A hydraulic lift raises a tiller by one link, which is pinned between two lugs on the tiller's curved guard. Datum: the guard's centre and the tiller's middle plane.

- The guard is 3 mm sheet with a 350 mm outside radius. It can't carry the lift by itself.
- Inside it, on each side, an 8 mm rib lies from 36.3 to 44.3 mm off the middle plane and carries the load on.
- The 20 mm pin's axis is 355 mm forward of the centre and 177 mm above it.
- At full pressure the link pulls 14 kN on the pair. Its direction, seen from the guard, swings from 5° to 53° above forward.
- The pin is pressed into one lug and must slide through the other in line.
- Soil and stones strike it; hands come near it.
- 600 pieces a year.

The sheet mustn't carry the lift, so each lug stands exactly over a rib and has the rib's thickness, 8 mm. The pull then goes almost straight through the skin.

S355 plate is laser cut to an eye of 25 mm radius that widens toward the guard, with its foot cut to the guard's curve. The foot is about 70 mm long, because the pull leans up to 29° off the lug's axis and would otherwise tip it.

Each lug takes 7 kN. Beside the hole 30 × 8 mm remain, which gives 29 MPa; the pin presses with 7,000 / (20 × 8) = 44 MPa.

The holes of both lugs are reamed together after welding, so that the pin lines up. The small blanks are tumbled first, to take the edges off.

The model, in build123d:

```python
"""Lift lug. It stands over a rib, so that the guard's sheet doesn't carry the lift.

x points forward and y up from the guard's centre; z = 0 is the lug's left face, not the tiller's middle plane.
"""

import math
from build123d import *

def polar(centre, radius, angle):
    return (centre[0] + radius * math.cos(math.radians(angle)), centre[1] + radius * math.sin(math.radians(angle)))


def heading(start, end):
    return math.degrees(math.atan2(end[1] - start[1], end[0] - start[0]))


def seen_from(origin, point):
    return (point[0] - origin[0], point[1] - origin[1], *point[2:])


GUARD_AT = (-760, 445)
GUARD_R = 350
RIB_T = 8
LUG_AT = (-405, 622)
PIN_D = 20
EYE_R = 25


def face_of(edges):
    face = Face(Wire(edges))
    return face if face.normal_at().Z > 0 else -face


def wrap(wheels):
    """Arcs and runs of a band that goes counter-clockwise round wheels (x, y, radius); one of negative radius presses on its back."""
    normals = [heading(a, b) - math.degrees(math.acos((a[2] - b[2]) / math.dist(a[:2], b[:2]))) for a, b in zip(wheels, wheels[1:] + wheels[:1])]
    edges = []
    for k, wheel in enumerate(wheels):
        start, following = normals[k - 1], wheels[(k + 1) % len(wheels)]
        sweep_angle = (normals[k] - start) % math.copysign(360, wheel[2])
        edges.append(Edge.make_three_point_arc(*(polar(wheel, wheel[2], start + sweep_angle * f) for f in (0, 0.5, 1))))
        edges.append(Edge.make_line(polar(wheel, wheel[2], normals[k]), polar(following, following[2], normals[k])))
    return edges


def hull(*wheels):
    return face_of(wrap(list(wheels)))


def holes(places, diameter):
    with Locations(*[place[:2] for place in places]):
        Circle(diameter / 2, mode=Mode.SUBTRACT)


eye = seen_from(GUARD_AT, LUG_AT)
with BuildPart() as lug:
    with BuildSketch():
        add(hull((*eye, EYE_R), (*polar((0, 0), GUARD_R - 20, 27), 38)))
        Circle(GUARD_R + 0.1, mode=Mode.SUBTRACT)
        holes([eye], PIN_D)
    extrude(amount=RIB_T)

result = lug.part
```
